Please draw the axle for a pair of driven wheels on a duct robot. Distances are from its middle.

It runs in two bearings, bore 6 mm, that lie from 11 to 16 mm on each side. These are pressed on over the ends and must not wander outward. A bronze worm wheel, bore 6, drives it through a 2 mm cross pin at +6. On each side a wheel hub, bore 6, lies from 17 to 33.5, with an M3 set screw at 28; outside it a 1.9 mm disc has a hole with two flats, 4.2 mm apart. The tyres' middles are at 28.

The wall presses on the pair with 61 N, which at a seam may all fall on one tyre. Torque is 0.5 N m, and 1.2 at the peak. Surroundings are dusty and sometimes damp in storage. Quantity: 60 a year.

Damp storage and a press fit point to stainless; 303 turns well. The axle is 76 mm long, so each end stands 2.6 mm out of its disc.

The middle is ground to 6.00 mm for bearings and worm wheel. Outside the bearings it drops to 5.97, so a bearing slides over the end and grips only on its seat, and the hubs slip on by hand.

An E-clip outside each bearing, in a groove 5 mm in diameter at 16.1, keeps it in place. In that groove, 61 N on one tyre, 11.9 mm away, gives 0.73 N m and about 60 MPa in bending; the cross hole sees about 65.

From 24.5 outward each end has two flats, 4 mm across, which take both the set screw and the disc. The cross hole is reamed 0.02 under the pin's size, so the pin stays in. At 1.2 N m the pin sees 200 N at each side, about 64 MPa in shear.

The model, in build123d:

```python
"""Axle."""

from build123d import *

PIN_GRIP = 0.02
LEAD_IN = 0.4
DRIVE_PIN_Y = 6
DRIVE_PIN_D = 2
AXLE_D, AXLE_SEAT_D, AXLE_FLATS, AXLE_FLAT_Y, AXLE_END_Y = 6, 5.97, 4, 24.5, 38
CLIP_Y, CLIP_T, CLIP_GROOVE_D = 16.1, 0.7, 5


def outline(*points, r=0):
    with BuildSketch() as sketch:
        Polygon(*points, align=None)
        if r:
            fillet(sketch.vertices(), r)
    return sketch.sketch


def rect(a0, a1, b0, b1, r=0):
    (a0, a1), (b0, b1) = sorted((a0, a1)), sorted((b0, b1))
    return outline((a0, b0), (a1, b0), (a1, b1), (a0, b1), r=r)


def discs(d, *centres):
    with BuildSketch() as sketch:
        with Locations(*(centres or [(0, 0)])):
            Circle(d / 2)
    return sketch.sketch


WAYS = {"X": (1, 0, 0), "Y": (0, 1, 0), "Z": (0, 0, 1)}


def plane(axis, at):
    return {"X": Plane.YZ.offset(at), "Y": Plane.XZ.offset(-at), "Z": Plane.XY.offset(at)}[axis]


def pad(axis, a, b, sketch, mode=Mode.ADD, place=Location()):
    extrude(place * (plane(axis, min(a, b)) * sketch), abs(b - a), dir=(place * Pos(WAYS[axis])).position - place.position, mode=mode)


def pocket(axis, a, b, sketch, place=Location()):
    pad(axis, a, b, sketch, Mode.SUBTRACT, place)


def holes(axis, a, b, d, *centres):
    pocket(axis, a, b, discs(d, *centres))


def turn(*profile, mode=Mode.ADD):
    """A profile of (radius, z), revolved about Z."""
    revolve(Plane.XZ * outline(*profile), Axis.Z, mode=mode)


CLIP_GROOVE_W = CLIP_T + 0.1
AXLE_HALF = [(AXLE_D / 2, CLIP_Y), (CLIP_GROOVE_D / 2, CLIP_Y), (CLIP_GROOVE_D / 2, CLIP_Y + CLIP_GROOVE_W), (AXLE_SEAT_D / 2, CLIP_Y + CLIP_GROOVE_W),
             (AXLE_SEAT_D / 2, AXLE_END_Y - LEAD_IN), (AXLE_SEAT_D / 2 - LEAD_IN, AXLE_END_Y), (0, AXLE_END_Y)]

with BuildPart() as axle:
    turn(*((r, -z) for r, z in reversed(AXLE_HALF)), *AXLE_HALF)
    for end in (-1, 1):
        for side in (-1, 1):
            pocket("Z", end * AXLE_FLAT_Y, end * AXLE_END_Y, rect(-AXLE_D, AXLE_D, side * AXLE_FLATS / 2, side * AXLE_D))
    holes("Y", -AXLE_D, AXLE_D, DRIVE_PIN_D - PIN_GRIP, (0, DRIVE_PIN_Y))

result = axle.part
```
